Please design the bracket that ties a bumper to the end of a robot's tub. There's one at each end, 120 a year.

Datum: the tub's top, on the robot's middle; y runs outward. The tub is 260 wide. Each wall has M6 nuts at y 186 and 240, 22 below the top. A panel over the tub's end has its outer face at y 261.5 and stands 4 mm proud of the top. The bumper has two flat arms with M6 threads at x ±110, y 292 and 322, screwed on from above. Its bar begins at y 350, centred 12 below the top.

A scanner box sits above, so stay below the datum. Tyres begin at x ±155.

The hardest case is a post hit at full speed: 1.8 kN straight back, possibly all on one side. The floor is wet.

The blow has to pass from the bumper into the tub's walls without touching the end panel. The bracket is a channel turned upside down, with two tails running back along the walls. It is 2 mm DC01 steel, laser-cut with two bends and powder coated.

The channel is 265 mm wide outside, which leaves 0.5 mm a side on the tub for the coats. Its top runs from y 262 to 349, between panel and bar, and its legs are 36 deep.

Each tail is 28 mm high and reaches back to y 172, past both wall screws. At a 6.6 mm hole 21.4 × 2 = 43 mm² is left, so 1.8 kN on one side makes 42 MPa. The screws sit 10 mm below the bar's centre, which adds 18 N m of bending, or 70 MPa. The sum of 112 MPa is still below yield.

CAD program (FreeCAD, mm):

```python
"""Bumper shelf. Carries a bumper; its legs run back along the tub's walls. Origin: on its top, over the robot's middle; outward is -y here."""

import FreeCAD as App
import Part
from FreeCAD import Vector

CLEAR = {3: 3.4, 4: 4.5, 5: 5.5, 6: 6.6, 8: 9}  # ISO 273 clearance holes
NEST = 0.5  # between bent and coated pieces that go into each other
TUB_W = 260
TUB_L = 520
TUB_TOP = 203
PANEL_T = 1.5
SHELF_T, SHELF_FRONT, SHELF_LEG, SHELF_TAIL, SHELF_SCREW_Y, SHELF_SCREW_Z = 2, 349, 36, 172, (240, 186), 181
ARM_X = 110
ARM_SCREW_Y = (322, 292)
TUB_HALF = TUB_W / 2
TUB_END = TUB_L / 2
PANEL_Y = TUB_END + PANEL_T
X, Z = Vector(1, 0, 0), Vector(0, 0, 1)
BOTH = (-1, 1)


def drill(shape, d, depth, points, way=Z):
    """Holes into the face that looks the given way."""
    return shape.cut([Part.makeCylinder(d / 2, depth, p, -way) for p in points])


def block(half, top, radius):
    """A block as long as the shelf's bent part, with its two long top edges rounded."""
    box = Part.makeBox(2 * half, SHELF_FRONT + back, top + SHELF_LEG, Vector(-half, -SHELF_FRONT, -SHELF_LEG))
    edges = [
        e for e in box.Edges
        if abs(abs(e.CenterOfMass.x) - half) < 0.01 and abs(e.CenterOfMass.z - top) < 0.01
    ]
    return box.makeFillet(radius, edges)


half, back = TUB_HALF + NEST + SHELF_T, -PANEL_Y - 0.5
shelf = block(half, 0, 2 * SHELF_T).cut(block(half - SHELF_T, -SHELF_T, SHELF_T))
for side in BOTH:
    corner = Vector(min(side * half, side * (half - SHELF_T)), back, -SHELF_LEG)
    tail = Part.makeBox(SHELF_T, -SHELF_TAIL - back, SHELF_LEG - 8, corner)
    ends = [
        e for e in tail.Edges
        if abs(e.CenterOfMass.y + SHELF_TAIL) < 0.01 and abs(e.Length - SHELF_T) < 0.01
    ]
    shelf = shelf.fuse(tail.makeFillet(5, ends)).removeSplitter()
    shelf = drill(shelf, CLEAR[6], SHELF_T, [Vector(side * half, -y, SHELF_SCREW_Z - TUB_TOP) for y in SHELF_SCREW_Y], X * side)
    shelf = drill(shelf, CLEAR[6], SHELF_T, [Vector(side * ARM_X, -y, 0) for y in ARM_SCREW_Y])

result = shelf
Part.show(result)
```
